The knee of a kennel roof's folding stay clicks open by means of two spring-loaded balls. The spring needs something to push against, and the greased parts need a cover. Heights are from the upper arm's inner face, on the knee axis, in mm.

- The knee rivet's 6 shoulder ends at 9.6. Beyond it a 4 tail is left for staking.
- A washer 18 across lies over the balls. Its top is at 2.7, and it rises 0.7 when they leave their seats.
- A coil spring, 10 across, stands on the washer and must be held at a length of 6.9. It pushes back with 22 N, and about 26 N as the balls ride up.
- The arm's round eye is 24 across.
- The cover turns with the arm and must not rub on it.
- Outdoors, in rain when the roof is open.
- 20,000 a year.

One drawn cup does both jobs: its closed end is the spring's seat and its wall keeps the grease in. The end's inner face sits on the rivet's shoulder at 9.6, which gives the spring its 6.9. A 4.2 hole there takes the tail.

The cup is 10 high over a 0.8 wall, so it is 9.2 deep inside and its rim stops 0.4 above the arm. That avoids rubbing, and grease fills the gap.

Outside it is 22 across, inside the 24 eye. The 20.4 bore leaves the washer 1.2 all round to rise freely.

DC01 is a soft drawing steel. The blank is about 35 across for a mean cup diameter of 21.2, a ratio near 1.7, so one draw is enough. The corner is 1.5 inside and 2.3 outside, which helps the sheet flow. The cup is then trimmed, pierced and nickel-plated against the rain.

The model, in FreeCAD:

```python
"""Knee cup, closed end up. z = 0 is its rim, 0.4 above the upper arm's inner face."""

import FreeCAD as App
import Part
from FreeCAD import Vector

PLAY = 0.2  # on the diameter, round the rivet's tail
TAIL_D = 4
CUP_D, CUP_H, CUP_T, CUP_R = 22, 10, 0.8, 1.5  # the cup is packed with water-resistant lithium grease before it is riveted


def cup_form(inset=0):
    """The cup's outside, or its inside one wall further in."""
    form = Part.makeCylinder(CUP_D / 2 - inset, CUP_H - inset)
    top_edges = [e for e in form.Edges if e.BoundBox.ZMin > CUP_H / 2]
    return form.makeFillet(CUP_R + CUP_T - inset, top_edges)


hole = Part.makeCylinder((TAIL_D + PLAY) / 2, CUP_H + 1, Vector(0, 0, 0))
cup = cup_form().cut(cup_form(CUP_T)).cut(hole)

result = cup
Part.show(result)
```
